In a microplate reader, a spring-loaded slider pushes the plate into the opposite corner of its tray, so that every well is found where expected. Design the slider.

- It runs in an aluminium channel 10 mm wide and 6 mm deep, open at the top. The channel's end wall is the datum; its corners have 2.5 mm radii.
- A nominal plate's corner, radius 3.18 mm, is touched 80.6 mm from the end wall, 0.6 mm off the channel's axis. It must be pushed equally along both plate sides, with 1 to 6 N.
- Spring: 4 mm outside, 23 mm free, 0.47 N/mm, bearing on the end wall.
- A peg below, 21 mm from the end wall, is held by an M3 screw from underneath and draws the slider back.
- Travel from nominal: 2.5 mm forward, 3.5 mm back.
- No lubricant; 55 °C. Yearly need: 400.

One spring has to seat the plate against two walls, so the nose is cut at 45°. It meets the rounded corner and turns a push along the channel into equal pushes along both plate sides.

Acetal slides dry on aluminium and is gentle on polystyrene plates. The bar is milled, 9.8 mm wide for 0.1 mm play each side, and 79.4 mm long.

A 4.3 mm bore, 12 mm deep, houses the spring. At a nominal plate the spring is 16 mm long and gives (23 - 16) x 0.47 = 3.3 N. The bore's axis is 3.8 mm above the channel floor, so the 4 mm spring bears wholly on the 6 mm end wall. The bar is 8 mm high, which leaves 2 mm of plastic over the bore.

Fully drawn back, the tail is 0.5 mm from the end wall. Its 1.6 mm chamfers are needed there: square corners would jam in the channel's radii. An M3 thread through the bar takes the peg's screw.

CAD program (build123d, mm):

```python
"""Bolt: the slider, placed as at a nominal plate.

x = 0 is the channel's axis and z = 0 its floor; the channel's end wall lies at y = 122.
"""

import math
from build123d import *

Y = Vector(0, 1, 0)
Z = Vector(0, 0, 1)
CUT = Mode.SUBTRACT
STANDING = (Align.CENTER, Align.CENTER, Align.MIN)
PLATE = (127.76, 85.48, 14.35)  # ANSI/SLAS microplate
NEST = (128.4, 86.2)
BOLT_X = 62
BOLT_PEG_Y = 101
BOLT_SEAT = 106
BOLT_TAIL = 118
BOLT_AXIS = 3.8


def seat(at, out=Z, x=None):
    return Location(Plane(origin=at, x_dir=x, z_dir=out))


PLATE_OFFSET = ((PLATE[0] - NEST[0]) / 2, (PLATE[1] - NEST[1]) / 2)


def rods(points, d, length, way=Z, mode=Mode.ADD):
    with Locations(*[seat(p, way) for p in points]):
        Cylinder(d / 2, length, align=STANDING, mode=mode)


def holes(points, d, depth, way=-Z):
    rods(points, d, depth, way, CUT)


def prism(plane, corners, start, end, r=0, mode=Mode.ADD):
    with BuildSketch(plane.offset(start)) as outline:
        Polygon(*corners, align=None)
        if r:
            fillet(outline.vertices(), r)
    extrude(outline.sketch, end - start, dir=plane.z_dir, mode=mode)


corner = sum(PLATE_OFFSET) + (PLATE[0] + PLATE[1]) / 2 - 3.18 * (2 - math.sqrt(2)) - BOLT_X
with BuildPart() as bolt:
    prism(Plane.XY, [(-4.9, corner + 4.9), (3.5, corner - 3.5), (4.9, corner - 3.5), (4.9, BOLT_TAIL), (-4.9, BOLT_TAIL)], 0, 8)
    chamfer(bolt.edges().filter_by(Axis.Z).group_by(Axis.Y)[-1], 1.6)
    holes([(0, BOLT_PEG_Y, 8)], 3, 8)
    holes([(0, BOLT_TAIL, BOLT_AXIS)], 4.3, BOLT_TAIL - BOLT_SEAT, -Y)

result = bolt.part
```
